A ring-shaped lamp board in a camera head gives off 6 W and has to shed it into the aluminium wall behind it. Bare copper on the back of the board must not touch that wall. Your part goes between the two.

The board is 86 mm outside and 32 mm inside. The wall is flat, in a room 87.6 mm across, with the same 32 mm hole, through which the camera looks. Three M3 screws clamp the board to the wall, on a 22 mm radius at 90, 210 and 330°. The screws are the only clamping, so the outer rim of the board is held by its own stiffness.

The supply is 14.4 V, and the housing may reach 55 °C. One is needed per head, 40 a year.

The pad must conduct heat and not electricity, and make up for small unevenness under only three screws. A soft silicone sheet, filled to conduct heat, does all three.

It covers the whole board, 86 mm outside and 32 mm inside, with 3.2 mm holes for the screws. That gives about 4,980 mm² of contact. The sheet is 0.5 mm thick and is squeezed to about 0.4. Even at a modest 1 W/m K, 6 W then costs only 6 × 0.0004 / 0.00498 = 0.5 K across the pad. A better grade would gain almost nothing, while a thinner sheet would have less give for solder points and a slightly bowed board.

The outline is laser-cut, so no punch has to be paid for at 40 a year.

The model, in CadQuery:

```python
"""Lamp pad. Passes the lamp's heat to the housing, and keeps the board's copper off it."""

import math
import cadquery as cq

LAMP_BOARD_R = 43
LAMP_HOLE_R = 16
LAMP_SCREW_R = 22
LAMP_SCREWS = (90, 210, 330)
LAMP_PAD_T = 0.5


def polar(r, angle):
    return r * math.cos(math.radians(angle)), r * math.sin(math.radians(angle))


result = (
    cq.Workplane("XY")
    .circle(LAMP_BOARD_R)
    .circle(LAMP_HOLE_R)
    .extrude(LAMP_PAD_T)
    .faces(">Z")
    .workplane(origin=(0, 0, 0))
    .pushPoints([polar(LAMP_SCREW_R, a) for a in LAMP_SCREWS])
    .hole(3.2)
)
```
